Please design the plate that crosses the nose of our vineyard robot's steel tub and carries its bumper. Measure from the robot's middle and from the underside of the nose shelf, which lies on the plate's top edge. The tub's side walls are 388 apart inside.

Two bumper guides, tubes of 32 outside diameter, pass through at 150 left and right, 30 down. They are held only here, and their springs push on each with up to 45 N; a knock on the bumper's end adds a side load. A sheet guard lies on the front face, with M6 screws at 110 left and right, 66 down. A radar sits on the guard, with M5 screws at 42 left and right, 72 down, and an 18 mm way for its plug between them. Nobody can hold a nut behind the plate. Mud and wet; 40 a year.

The plate has to join two walls, hold two guides square and take screws from one side only. A flat piece of 6 mm S355, 388 x 90, does all three. It is laser-cut, then drilled and tapped, and welded in with the tub.

At 6 mm the M6 and M5 holes hold their screws in the plate itself, so no nuts are needed behind. The guide holes are 32.3, which leaves 0.15 all round: enough to slip the tubes in, and close enough to place them for welding. Their upper edge stays 14 below the shelf's weld. They don't square the tubes, though: in 6 mm of plate that play lets a tube lean by 2.6 degrees, and leaning guides can jam the bumper's rods. A jig has to hold both tubes square to the plate until they are welded.

The height follows from the lowest opening. The radar's 18 mm way ends 81 down, and the plate goes on to 90, which leaves 9 mm of steel under it.

The model, in CadQuery:

```python
"""Front plate. x = 0 is the robot's middle and y = 0 the plate's front face; z is the height above the ground, with the nose shelf's underside at 380."""

import cadquery as cq

TUB_HALF, WALL, TUB_TOP = 200, 6, 380
TUB_IN = TUB_HALF - WALL
FRONT_PLATE_LOW = 290
GUARD_SCREW_X = 110
GUARD_SCREW_Z = 314
BUMPER_Z = 350
BUMPER_ROD_X = 150
GUIDE_D = 32
RADAR_Z = 308
RADAR_SCREW = 42
RADAR_WAY = 18

plate = (
    cq.Workplane("XZ")
    .moveTo(0, (FRONT_PLATE_LOW + TUB_TOP) / 2)
    .rect(2 * TUB_IN, TUB_TOP - FRONT_PLATE_LOW)
    .extrude(-WALL)
    .pushPoints([(-BUMPER_ROD_X, BUMPER_Z), (BUMPER_ROD_X, BUMPER_Z)])
    .hole(GUIDE_D + 0.3)
    .pushPoints([(-GUARD_SCREW_X, GUARD_SCREW_Z), (GUARD_SCREW_X, GUARD_SCREW_Z)])
    .hole(6)
    .pushPoints([(-RADAR_SCREW, RADAR_Z), (RADAR_SCREW, RADAR_Z)])
    .hole(5)
    .pushPoints([(0, RADAR_Z)])
    .hole(RADAR_WAY)
)

result = plate
```
